In a lever watch, a knock must not throw the fork across while the balance is away from it. Design the finger on the fork that prevents this by meeting the balance's safety roller.

Measure from the fork's pivot toward the balance axis, which is 4.7 mm away, and up from the fork's top face. The fork is nickel silver, 0.3 mm thick, with a 0.48 mm hole at 2.65 mm. It rests 6 degrees to either side. The roller is 1.3 mm across and stands between 0.25 and 0.65 mm up, with a neck 1 mm across beneath it. It has a hollow of 0.5 mm radius, centred 0.97 mm from the balance axis, which faces the fork as it crosses. The impulse jewel sweeps through beneath, up to 0.05 mm. The plate is 0.9 mm up.

At rest the finger must clear the roller by a few hundredths, and the watchmaker has to be able to correct that at the bench. 300 a year.

The clearance is finer than we can hold over so many pieces, so the finger should be bendable. I make it of 0.5 mm brass wire, pressed into the fork's 0.48 mm hole.

The wire rises, turns through a right angle on a 0.5 mm radius, and runs level toward the balance with its axis 0.45 mm above the fork, at the middle of the roller's height. Its underside passes 0.15 mm over the jewel, and its top stays 0.2 mm under the plate.

The tip is 4.16 mm from the fork's pivot. At 6 degrees it stands 0.03 mm from the roller, and on the centre line it enters the hollow with 0.07 mm to spare. The neck is closer: the finger's underside hangs 0.05 mm below the roller, and there the tip passes the neck by 4.7 - 4.16 - 0.5 = 0.04 mm. A blunt 0.5 mm end would strike the roller sooner, so two 45° cuts bring it to a land 0.1 mm wide. At fitting the leg is bent until the 0.03 mm is right on both sides.

The model, in FreeCAD:

```python
"""Guard pin.

The origin is the middle of the fork's hole at the fork's underside, 0.3 mm below its top face; +x points to the balance, +z up.
FORK_Z (the fork's underside) and SAFETY_Z (the roller) are heights in the watch, counted from the winding stem's axis.
"""

import FreeCAD as App
import Part
from FreeCAD import Vector

FORK_Z = 0.9
GUARD_AT = 2.65
GUARD_D = 0.5
GUARD_TIP = 4.16
GUARD_BEND = 0.5
SAFETY_Z = (1.45, 1.85)
GUARD_RISE, GUARD_REACH, GUARD_LAND = sum(SAFETY_Z) / 2 - FORK_Z - GUARD_BEND, GUARD_TIP - GUARD_AT - GUARD_BEND, 0.1  # its leg is bent at fitting until it clears the roller by 0.03

leg = Part.makeCylinder(GUARD_D / 2, GUARD_RISE)
circle = Part.Circle(Vector(0, 0, GUARD_RISE), Vector(0, 0, 1), GUARD_D / 2)
bend = Part.Face(Part.Wire(circle.toShape())).revolve(
    Vector(GUARD_BEND, 0, GUARD_RISE), Vector(0, 1, 0), 90
)
arm = Part.makeCylinder(
    GUARD_D / 2, GUARD_REACH, Vector(GUARD_BEND, 0, GUARD_RISE + GUARD_BEND), Vector(1, 0, 0)
)
pin = leg.multiFuse([bend, arm])

# the tip is bevelled on both sides, down to the land
tip = GUARD_BEND + GUARD_REACH
reach = GUARD_D / 2
for side in (1, -1):
    corners = [
        Vector(tip + reach, side * (GUARD_LAND / 2 - reach), 0),
        Vector(tip + reach, side * (GUARD_LAND / 2 + reach), 0),
        Vector(tip - reach, side * (GUARD_LAND / 2 + reach), 0),
    ]
    profile = Part.Face(Part.makePolygon(corners + corners[:1]))
    bevel = profile.extrude(Vector(0, 0, GUARD_RISE + GUARD_BEND + GUARD_D))
    pin = pin.cut(bevel)

result = pin
Part.show(result)
```
